This upright plate joins a cleaning robot's beam to its wheels and drives, 1,000 a year, outdoors. With x from the middle and z above the module frames, it meets two air ducts (M8 at ±116, 156 and ±88, 88; air sleeves 38 × 32 at ±102, 132), a 40 mm axle housing at (232.5, 70) with three M5 on radius 27, the first straight above, and a 20 N m peak motor that must line up with it on three posts with 8 mm spigots, radius 47, at −40, 45 and 130 degrees; a second 40 mm housing, at (−232.5, 70), swings up 3.5 degrees about the first and shifts 2 mm for its belt. Also fixed here are a roller yoke (M6 at ±98, 57), its motor (pilot 32 at 29, 136; four M5 on a 44 circle), a tray (M5 at ±286, 63 and 88; ±122, 23), and by M5 a hook (±35, 23), belt shield (±62, 23), cable rail (±93, 156) and two springs (−162 and −142, 22), whose upper posts cross the plate's plane at height 144 and swing with the second housing; leads pass at (±75, 154), and ties in 6.5 mm holes at (150, 148) and (225, 121) hold a sensor's lead.

So many neighbours in one plane call for a flat plate: the laser cuts the outline and openings at once, and a new hole needs no tool. I use 6061-T6, 6 mm thick, which gives M5 and M6 screws at least their own diameter of thread.

The motor and axle must be in line, and a laser edge is too coarse for that. The 40.04 mm pilot and the three post holes are therefore finished in one set-up on the mill. At 20 N m each post carries 20 / (3 × 0.047) = 142 N sideways.

The swinging housing passes through a curved slot of 465 mm radius. It is 45 mm wide, which leaves 2.5 mm each side for the belt's setting, and its ends are the stops of the swing.

Screws that are reached from one side only get tapped holes; the ducts, the tray and the roller's motor get clearance holes. Powder coating protects the plate. The pilot, the post holes and the threads are masked, as a coat of 0.07 mm would take 0.14 mm off a bore that has 0.04 mm to spare.

The part in CadQuery (millimetres):

```python
"""Lower end plate, drawn lying flat: y here is the height z above the module frames, and z here runs outward from the face on the beam.

With lower = False the same lines draw the plate for the beam's other, upper end; PILOT_D, STAND_OFFS and INNER_TIES serve only that one.
"""

import math
import cadquery as cq

BEAM_TOP = 163
COVER_T = 1
DUCT_X = 102
DUCT_H = 80
PORTS = [(14, 34), (-14, -34)]
CABLE_WAY = (75, 154)  # channel beside each duct
WHEEL_D = 140
AXLE_X, AXLE_Z = 232.5, WHEEL_D / 2
PLATE_T = 6
PLATE_HALF, PLATE_LOW, PLATE_TOP = 308, 14, 168
HOUSING_D = 40
BOLT_R = 27
BELT_SET = 2  # what a second wheel's housing shifts each way under its screws, to fit and tension its belt
ROCKER_SWING = 3.5
SPRING_X = (-162, -142)
SPRING_LOW = 22
SPRING_HIGH = 144
MOTOR_BOSS = 32
MOTOR_PCD = 44
PILLAR_R = 47
PILLAR_ANGLES = (-40, 45, 130)
PILLAR_SPIGOT_D = 8
ROLLER_CENTRES, ROLLER_BELT_LEAN = 77.5, 22  # from the roller to its motor, and degrees off upright
ROLLER_Z = 64  # the strips reach 10 into the glass's plane, for its sag and their wear
YOKE_SCREW = (98, 57)
TAB_LOW = 38
TAB_IN = 276
TAB_BOLTS = [(286, 63), (286, 88)]
HOOK_BOLT_X, SHIELD_BOLT_X, BACK_BOLT_X, BACK_BOLT_Z = 35, 62, 122, 23
BLOWER_AT = (-132, 88)
BLOWER_W = 34
BLOWER_R = 58
BLOWER_MOUTH = 28
SPOUT_WALL = 2
RAIL_SCREW = (93, 156)
MOUNT_HOLE = 6.5
PLATE_TIES = [(150, 148), (225, 121)]  # (x, z) on the outer face of both end plates, for the right sensors' leads
STAND_OFFS, INNER_TIES = [(-98, 150), (-262, 133)], [(-62, 118), (-138, 45)]  # upper plate: past the rocker's ear, and round the roller's housing
DUCT_Z = BEAM_TOP - COVER_T - DUCT_H / 2
SPOUT_Z = BLOWER_AT[1] + BLOWER_R - BLOWER_MOUTH / 2
CLEAR = {3: 3.4, 4: 4.5, 5: 5.5, 6: 6.6, 8: 8.4}


def polar(r, angle):
    return r * math.cos(math.radians(angle)), r * math.sin(math.radians(angle))


def shifted(centre, points):
    return [(centre[0] + dx, centre[1] + dy) for dx, dy in points]


def bolt_circle(x, y, start):
    return shifted((x, y), [polar(BOLT_R, start + 120 * k) for k in range(3)])


MOTOR_SCREWS = [polar(MOTOR_PCD / 2, 45 + 90 * k) for k in range(4)]
ROLLER_MOTOR_AT = shifted((0, ROLLER_Z), [polar(ROLLER_CENTRES, 90 - ROLLER_BELT_LEAN)])[0]
HOOK_SCREWS, SHIELD_SCREWS = ([(side * x, BACK_BOLT_Z) for side in (1, -1)] for x in (HOOK_BOLT_X, SHIELD_BOLT_X))
YOKE_SCREWS = [(side * YOKE_SCREW[0], YOKE_SCREW[1]) for side in (1, -1)]
PILLARS = [polar(PILLAR_R, angle) for angle in PILLAR_ANGLES]
PORT_BOLTS = [(side * (DUCT_X + x), DUCT_Z + z) for side in (1, -1) for x, z in PORTS]
UPPER_PLATE_TAPS = {5: bolt_circle(AXLE_X, AXLE_Z, 90) + HOOK_SCREWS + [(x, SPRING_LOW) for x in SPRING_X], 6: YOKE_SCREWS}
RAIL_SCREWS = [(side * RAIL_SCREW[0], RAIL_SCREW[1]) for side in (1, -1)]
LOWER_PLATE_TAPS = {**UPPER_PLATE_TAPS, 5: UPPER_PLATE_TAPS[5] + SHIELD_SCREWS + RAIL_SCREWS}
PILOT_D = HOUSING_D + 0.2
BORED_PILOT_D = HOUSING_D + 0.04
SLOT_PLAY = BELT_SET + 0.5


def swing_slot(centre, radius, start, end):
    """The slot in which an axle housing swings about centre; it meets the slot's ends at the two angles."""
    spare = math.copysign(math.degrees(SLOT_PLAY / radius), end - start)
    first, last = start + spare, end - spare
    middle = (first + last) / 2
    ahead = math.copysign(90, end - start)
    half = HOUSING_D / 2 + SLOT_PLAY

    def at(r, angle):
        return shifted(centre, [polar(r, angle)])[0]

    first_tip = shifted(at(radius, first), [polar(half, first - ahead)])[0]
    last_tip = shifted(at(radius, last), [polar(half, last + ahead)])[0]
    return (
        cq.Workplane("XY")
        .moveTo(*at(radius + half, first))
        .threePointArc(at(radius + half, middle), at(radius + half, last))
        .threePointArc(last_tip, at(radius - half, last))
        .threePointArc(at(radius - half, middle), at(radius - half, first))
        .threePointArc(first_tip, at(radius + half, first))
        .close()
        .extrude(PLATE_T)
    )


lower = True

low = [(TAB_IN, PLATE_LOW), (TAB_IN + 4, TAB_LOW - 2), (PLATE_HALF, TAB_LOW - 2), (PLATE_HALF, 100)]
right = [*low, (272, 116), (130, PLATE_TOP)]
left = [*low, (262, 146), (172, 146), (172, SPRING_HIGH - 9), (130, SPRING_HIGH - 9), (130, PLATE_TOP)]
plate = (
    cq.Workplane("XY")
    .polyline(right + [(-x, z) for x, z in left[::-1]])
    .close()
    .extrude(PLATE_T)
    .edges("|Z")
    .fillet(4)
    .cut(swing_slot((AXLE_X, AXLE_Z), 2 * AXLE_X, 180, 180 - ROCKER_SWING))
)
if lower:
    spouts = (
        cq.Workplane("XY")
        .pushPoints([(side * DUCT_X, SPOUT_Z) for side in (1, -1)])
        .rect(BLOWER_W + 2 * SPOUT_WALL, BLOWER_MOUTH + 2 * SPOUT_WALL)
        .extrude(PLATE_T)
        .edges("|Z")
        .fillet(2 * SPOUT_WALL)
    )
    plate = plate.cut(spouts)

plate = (
    plate.faces(">Z")
    .workplane(origin=(0, 0, 0))
    .pushPoints([(AXLE_X, AXLE_Z)])
    .hole(BORED_PILOT_D if lower else PILOT_D)
)
for d, places in (LOWER_PLATE_TAPS if lower else UPPER_PLATE_TAPS).items():
    plate = plate.pushPoints(places).hole(d)
plate = (
    plate.pushPoints(PORT_BOLTS)
    .hole(CLEAR[8])
    .pushPoints(PLATE_TIES + ([] if lower else STAND_OFFS + INNER_TIES))
    .hole(MOUNT_HOLE)
    .pushPoints([(side * x, z) for side in (1, -1) for x, z in TAB_BOLTS + [(BACK_BOLT_X, BACK_BOLT_Z)]])
    .hole(CLEAR[5])
    .pushPoints([(side * CABLE_WAY[0], CABLE_WAY[1]) for side in (1, -1)])
    .hole(2 * 6)
)
if lower:
    plate = (
        plate.pushPoints(shifted((AXLE_X, AXLE_Z), PILLARS))
        .hole(PILLAR_SPIGOT_D)
        .pushPoints([ROLLER_MOTOR_AT])
        .hole(MOTOR_BOSS + 2 * 0.1)
        .pushPoints(shifted(ROLLER_MOTOR_AT, MOTOR_SCREWS))
        .hole(CLEAR[5])
    )

result = plate
```
